A gearbox with an overhung cable reel stands on a seat with four legs. Design the front leg, which also carries one side of the electrical cabinet. The datum is the centre line of its front face, at the lower end.

- It stands on a 55 mm square cross member and meets a 55 mm square seat beam 343 mm higher. Both close its ends.
- The cabinet, 13 kg in all, is held on two such legs by M8 screws at heights of 93 and 318 mm. Only the front is accessible, and the cabinet is earthed to the frame through these screws.
- The reel behind pulls the leg upward with up to 3,500 N. The line's pull pushes its top to the front or rear with up to 1,300 N; both ends are held against turning.
- We need 400 a year.

Both neighbours are 55 mm square, so a 343 mm length of 55 x 55 x 3 mm tube in S235 matches their width and can be welded all round. It is sawn square. At each end two of its walls stand over the neighbour's edges, which are rounded by 4 mm, and there the weld fills the groove.

The sideways push bends the ends with 1,300 x 343 / 2 = 223 N m, or about 23 MPa, and the upward pull adds 6 MPa. At the upper cabinet hole the moment is smaller but so is the section, and the sum is again just under 30 MPa.

A 3 mm wall holds little more than two turns of an M8 thread, and no nut can be reached inside. So the front wall gets two 11 mm holes for M8 rivet nuts, which are set from outside. The paint is masked off there, because the nuts carry the earth connection.

A 4 mm vent in the rear wall lets the air out while the ends are welded shut.

CAD program (CadQuery, mm):

```python
"""Front post, drawn lying along x: its upper end is toward +x, its front face toward +z, and the origin is in the middle of the tube."""

import cadquery as cq

TUBE, TUBE_WALL, TUBE_R = 55, 3, 4
VENT_D = 4  # lets the air out of each tube while it is welded
PAD_T = 10
CASTOR_H = 65
BASE_TOP = CASTOR_H + PAD_T + TUBE
POST_L = 343
POST_Z = BASE_TOP + POST_L / 2
RIVET_NUT_D = 11
CABINET_Z = 348
FIXING_ZS = (-125, 100)
RIVET_NUT_PLACES = [CABINET_Z + z - POST_Z for z in FIXING_ZS]


def frame_tube(length):
    """Square tube along x, vented through its underside."""
    bore = TUBE - 2 * TUBE_WALL
    inside = cq.Workplane("XY").box(length, bore, bore).edges("|X").fillet(TUBE_R - TUBE_WALL)
    vent = cq.Workplane("XY").circle(VENT_D / 2).extrude(-TUBE)
    return (
        cq.Workplane("XY")
        .box(length, TUBE, TUBE)
        .edges("|X")
        .fillet(TUBE_R)
        .cut(inside)
        .cut(vent)
    )


post = (
    frame_tube(POST_L)
    .faces(">Z")
    .workplane(origin=(0, 0, 0))
    .pushPoints([(x, 0) for x in RIVET_NUT_PLACES])  # for M8 rivet nuts
    .hole(RIVET_NUT_D, TUBE_WALL)
)

result = post
```
